Clinics spin samples in capped 15 ml tubes, in a nylon rotor that can't be steam sterilised. A loose holder for each tube is sterilised instead. Design that holder; distances run up the tube's axis from its tip.

- Tube: 16.9 mm across, with a cone over the lowest 22 mm that ends 4 mm across. The cap starts at 109 mm. The tube slides in and out by hand.
- Rotor: a 22 mm hole in a flat seat at 97 mm, 25.6 mm across. On the outer side a skirt gives support, 10.5 mm from the axis at 22 mm and 11.2 mm at 93 mm.
- The tube leans 35 degrees, its tip at a radius of 102 mm. Stay 8 mm from the bowl's wall, at 116 mm.
- At 4,000 rpm tube and holder, 33 g taken at a radius of 70 mm, pull with 0.033 x 0.070 x 419² = 406 N: 230 N along the tube, 330 N across it.
- Steam at 121 °C; 70% ethanol.
- Eight per machine, 24,000 a year.

Polypropylene withstands steam at 121 °C and ethanol, and 24,000 pieces a year pay for an injection mould. It is gated at the tip, so that the melt centres the long core.

The bore is 17.2 mm at the top of the tube's cone, 0.3 mm over the tube. Half a degree of draft opens it to 18.5 mm at the seat, and a flare above that guides the tube in. The outside tapers equally, which keeps the wall at 1.6 mm. The skirt has nearly the same taper and stands about 0.3 mm off. The sleeve shifts by 0.1 mm in the rotor's hole, so it bends by only about 0.2 mm before it leans on the skirt along its length.

A collar 25.4 mm across and 2.5 mm thick hangs on the seat. The pull along the tube presses it there with 230 N over 127 mm², or 1.8 MPa. The wall round the tube's tip sees at most 230 / 38 = 6 MPa.

The foot is closed by a 2 mm floor, which carries the tube's tip and catches a drip. It ends about 10 mm from the bowl's wall.

The model, in build123d:

```python
"""Sleeve."""

from build123d import *

SLEEVE_BORE = 17.2
SLEEVE_D = 21.8
SEAT_S = 97
TUBE_CONE, SLEEVE_TAPER = 22, 0.66  # half a degree of draft


def turned(*points):
    """A solid of revolution about z through (r, z), or (r, z, corner radius)."""
    with BuildPart() as part:
        with BuildSketch(Plane.XZ) as section:
            Polygon(*[p[:2] for p in points], align=None)
            for r, z, radius in (p for p in points if len(p) == 3):
                fillet(section.vertices().sort_by_distance((r, z))[0], radius)
        revolve(axis=Axis.Z)
    return part.part


r, mouth, seat = SLEEVE_D / 2, SLEEVE_BORE / 2 + SLEEVE_TAPER, SEAT_S

result = turned((0, -2), (3.6, -2, 1), (r - SLEEVE_TAPER, TUBE_CONE), (r, seat), (r + 1.8, seat), (r + 1.8, seat + 2.5), (mouth + 0.6, seat + 2.5), (mouth, seat),
              (SLEEVE_BORE / 2, TUBE_CONE), (2.3, 0), (0, 0))
```
